- Job: close a drone's motor pod from above, keep the motor down, and let cooling air in.
- Datum: rotor axis; z up from the pod's underside; the arm leaves toward -x.
- Pod: 0.7 mm walls, rim at z 21.5, outline a 15.4 radius tapering to 19.4 wide at x -21. The wall at x -21 has a notch for the leads' duct, 5.9 wide and open from z 17 up. The rim has two more notches, 2.6 wide and down to z 17.8, at 98° either side of +x. Two ribs inside, at 45° either side of +x, carry the cover's edge at z 20.3.
- Motor: 7 across, axis at x -11.85, top at z 26.6. Two 0.7 mm leads leave its top and must get down into the arm at x -21.
- Bearing tube on the rotor axis: 5.6 across at its top, z 24.
- The motor's carrier has a plate with its top at z 6.6 and 1.6 mm holes at (-14.5, ±8.2), for 1.4 mm screws from below.
- Propeller: the hub starts at z 24.6; within 21 mm of the axis the blades stay above z 32.
- Needed: 400,000 a year, four per drone.

The motor stands higher than the pod, so the cover grows a tower over it, 9.4 mm across at the top. It ends at z 30.4, 1.6 mm under the blades' limit. That leaves about 3 mm above the can for the leads to bend over into a duct, which takes them down to the arm.

Inside the tower, four ribs surround the motor's top 3 mm with a 7.2 mm bore. Steps on them sit 0.15 mm above the can and keep it down. The cap is open toward the rotor and the tower's sides are slotted, so the propeller blows air over the motor. The two mould halves meet in those slots, which saves slides.

Two long legs reach down to the carrier and take the screws, so none shows on top. A shallow cone rises to a neck round the bearing tube. Polypropylene at 0.7 mm keeps it light and takes knocks.

The part in FreeCAD (millimetres):

```python
"""Pod cover."""

import math
import FreeCAD as App
import Part
from FreeCAD import Vector

PP_WALL = 0.7
DRAFT = math.tan(math.radians(0.6))
SMALL_SCREW = 1.4
PILOT = 0.8  # of the screw's diameter
PP_BOSS = 2.8
LEAD_IN = 0.35
ARM_TOP = 17
POD_R, POD_END, POD_TAPER, POD_H = 15.4, -21, 17, 21.5
POD_PLAN = [(x, s * (POD_R + x * math.sin(math.radians(POD_TAPER))) / math.cos(math.radians(POD_TAPER)), r)
            for x, s, r in ((POD_END, -1, 2), (POD_R, -1, POD_R), (POD_R, 1, POD_R), (POD_END, 1, 2))]
NOTCH_ANGLE, NOTCH_W, NOTCH_Z = 98, 2.6, 17.8
DUCT_HALF, DUCT_FLARE = 2.8, 1.6
LID_TOP, LID_BEAD, CONE_R, CONE_TOP = 21, 0.7, 13, 22
NECK_R, NECK_TOP = 4.7, 24
TOWER_D, TOWER_TOP = 9.4, 30.4
CARRIER_SEAT, CARRIER_T, CARRIER_WALL = 5.7, 0.9, 0.8
CARRIER_SCREWS = [(-14.5, 8.2), (-14.5, -8.2)]
MODULE = 0.3
PINION_TEETH = 9
GEAR_TEETH = 70
MOTOR_X = -MODULE * (PINION_TEETH + GEAR_TEETH) / 2
MOTOR_D = 7
MOTOR_L = 20
MOTOR_Z = CARRIER_SEAT + CARRIER_T
BUSH_D = 4


def outline(corners, z, inset=0.0):
    """A closed wire at height z round corners (x, y) or (x, y, radius), drawn in by inset."""
    points = [Vector(c[0], c[1], 0) for c in corners]
    ring = list(zip(points[-1:] + points[:-1], points, points[1:] + points[:1]))
    hand = math.copysign(1, sum(b.cross(c).z for _, b, c in ring))
    bends, edges = [], []
    for (a, b, c), corner in zip(ring, corners):
        come, go = (b - a).normalize(), (c - b).normalize()
        turn = math.atan2(come.cross(go).z, come.dot(go))
        left = Vector(-come.y - go.y, come.x + go.x, 0).normalize()
        tip = b + left * (hand * inset / math.cos(turn / 2)) + Vector(0, 0, z)
        radius = max(corner[2] - inset * hand * math.copysign(1, turn), 0.2) if len(corner) > 2 else 0
        run = radius * math.tan(abs(turn) / 2)
        bends.append((tip - come * run, tip + left * math.copysign(radius / math.cos(turn / 2) - radius, turn), tip + go * run))
    for (start, middle, end), following in zip(bends, bends[1:] + bends[:1]):
        if (start - end).Length > 1e-6:
            edges.append(Part.Arc(start, middle, end).toShape())
        if (end - following[0]).Length > 1e-6:
            edges.append(Part.LineSegment(end, following[0]).toShape())
    return Part.Wire(edges)


def stack(corners, *levels):
    """A solid through an outline at levels (z, inset): drafted walls and bevels."""
    return Part.makeLoft([outline(corners, z, inset) for z, inset in levels], True, True)


def block(x0, x1, y0, y1, z0, z1):
    return Part.makeBox(abs(x1 - x0), abs(y1 - y0), abs(z1 - z0), Vector(min(x0, x1), min(y0, y1), min(z0, z1)))


def rib(x0, x1, y0, y1, root, tip, draft=DRAFT):
    """A drafted block along z; the sizes hold at its tip."""
    return stack([(x0, y0), (x1, y0), (x1, y1), (x0, y1)], (root, -draft * abs(tip - root)), (tip, 0))


def peg(at, root, tip, d, draft=DRAFT):
    """A drafted boss or core pin along z; d holds at its tip."""
    return Part.makeCone(d / 2 + draft * abs(tip - root), d / 2, abs(tip - root), Vector(*at, root), Vector(0, 0, tip - root))


def pin(at, z0, z1, d):
    return Part.makeCylinder(d / 2, abs(z1 - z0), Vector(*at, min(z0, z1)))


def bore(at, mouth, floor, d, lead=LEAD_IN):
    """A hole with its lead-in."""
    return pin(at, mouth, floor, d).fuse(Part.makeCone(d / 2 + lead, d / 2, lead, Vector(*at, mouth), Vector(0, 0, floor - mouth)))


def pilot(at, mouth, floor, screw):
    """A thread-forming screw's hole."""
    return bore(at, mouth, floor, PILOT * screw, 0.2)


def turned(shape, angle):
    return shape.rotated(Vector(0, 0, 0), Vector(0, 0, 1), angle)


def rim_notches():
    return [turned(rib(POD_R - 2, POD_R + 1, -NOTCH_W / 2, NOTCH_W / 2, POD_H + 2, NOTCH_Z), side * NOTCH_ANGLE) for side in (1, -1)]


def tower_form(inset):
    """The motor's tower and the duct for its leads. The duct's end wall runs on below the cover's plate, into the notch in the pod's wall."""
    top, low = TOWER_TOP - inset, ARM_TOP + 0.15
    ends = [(-DUCT_FLARE * (low - z) / (top - low), z) for z in (low - 1 if inset else low, top)]
    duct = [outline([(POD_END + x, -DUCT_HALF + x / 10, 1.2), (MOTOR_X, -DUCT_HALF + x / 10), (MOTOR_X, DUCT_HALF - x / 10), (POD_END + x, DUCT_HALF - x / 10, 1.2)], z, 1.03 * inset) for x, z in ends]
    return [peg((MOTOR_X, 0), low - 1 if inset else LID_TOP - 0.1, top, TOWER_D - 2 * inset), Part.makeLoft(duct, True, True)]


def tower_slots():
    return rib(MOTOR_X - 0.8, MOTOR_X + 0.8, -7, 7, TOWER_TOP + 1, TOWER_TOP - 6)


def make_pod_cover():
    under, hole, rim, motor_top = LID_TOP - PP_WALL, BUSH_D / 2 + CARRIER_WALL + 0.12, PP_WALL + 0.15, MOTOR_Z + MOTOR_L + 0.15
    cover = stack(POD_PLAN, (under, rim), (POD_H - 0.2, rim), (POD_H, rim + 0.2))
    cover = cover.cut([stack(POD_PLAN, (LID_TOP, rim + LID_BEAD + 0.2), (POD_H, rim + LID_BEAD)), pin((0, 0), 0, POD_H, 2 * CONE_R), *rim_notches()])
    # A shallow cone blends into the neck, which the carrier's tube enters
    profile = [(NECK_R + 0.9, CONE_TOP), (NECK_R, CONE_TOP + 0.6), (NECK_R - 0.03, NECK_TOP - 0.6), (NECK_R - 0.6, NECK_TOP), (hole, NECK_TOP), (hole, NECK_TOP - 0.4), (hole + 0.3, NECK_TOP - PP_WALL),
               (NECK_R - PP_WALL - 0.3, NECK_TOP - PP_WALL), (NECK_R - PP_WALL, CONE_TOP + 0.2), (NECK_R + 0.6, CONE_TOP - PP_WALL), (CONE_R - 0.3, under), (CONE_R + 0.3, under),
               (CONE_R + 0.3, LID_TOP), (CONE_R, LID_TOP)]
    face = Part.Face(Part.makePolygon([Vector(r, 0, z) for r, z in profile + profile[:1]]))
    cover = cover.fuse(face.revolve(Vector(0, 0, 0), Vector(0, 0, 1), 360))
    cover = cover.fuse([turned(block(POD_R - 2.2, POD_R - 0.2, -NOTCH_W / 2 + 0.1, NOTCH_W / 2 - 0.1, under, LID_TOP - 0.05), side * NOTCH_ANGLE) for side in (1, -1)])
    cover = cover.fuse(tower_form(0))
    cover = cover.fuse([rib(MOTOR_X + 2.5, -3, side * 2.9, side * (2.9 + PP_WALL), LID_TOP - 0.1, NECK_TOP - 0.6).common(block(MOTOR_X, -NECK_R + 1.7, -9, 9, LID_TOP + 0.2, 40))
                        for side in (1, -1)])  # webs from neck to tower
    cover = cover.cut([*tower_form(PP_WALL), block(POD_END + 1.6, 0, -9, 9, 0, under)])
    # Four ribs steady the motor's upper end, and their steps keep it down in its socket
    room = [bore((0, 0), motor_top - 3, motor_top, MOTOR_D + 0.2), peg((0, 0), motor_top, TOWER_TOP, MOTOR_D - 1.5)]
    steady = rib(2, TOWER_D / 2 - 0.4, -0.35, 0.35, TOWER_TOP - PP_WALL, motor_top - 3)
    cover = cover.fuse([turned(steady, a).cut(room).translated(Vector(MOTOR_X, 0, 0)) for a in (55, 125, 235, 305)])
    # The cap is open toward the shaft, and the tower's sides are slotted: the rotor blows through here
    cover = cover.cut(pin((MOTOR_X, 0), TOWER_TOP - PP_WALL, TOWER_TOP, TOWER_D - 2 * PP_WALL).common(block(MOTOR_X, 0, -9, 9, 0, 40)))
    cover = cover.cut(tower_slots())
    cover = cover.fuse([peg(at, under + 0.1, MOTOR_Z, PP_BOSS - 0.1) for at in CARRIER_SCREWS])
    cover = cover.cut([pilot(at, MOTOR_Z, MOTOR_Z + 4.2, SMALL_SCREW) for at in CARRIER_SCREWS])
    return cover.removeSplitter()


result = make_pod_cover()
Part.show(result)
```
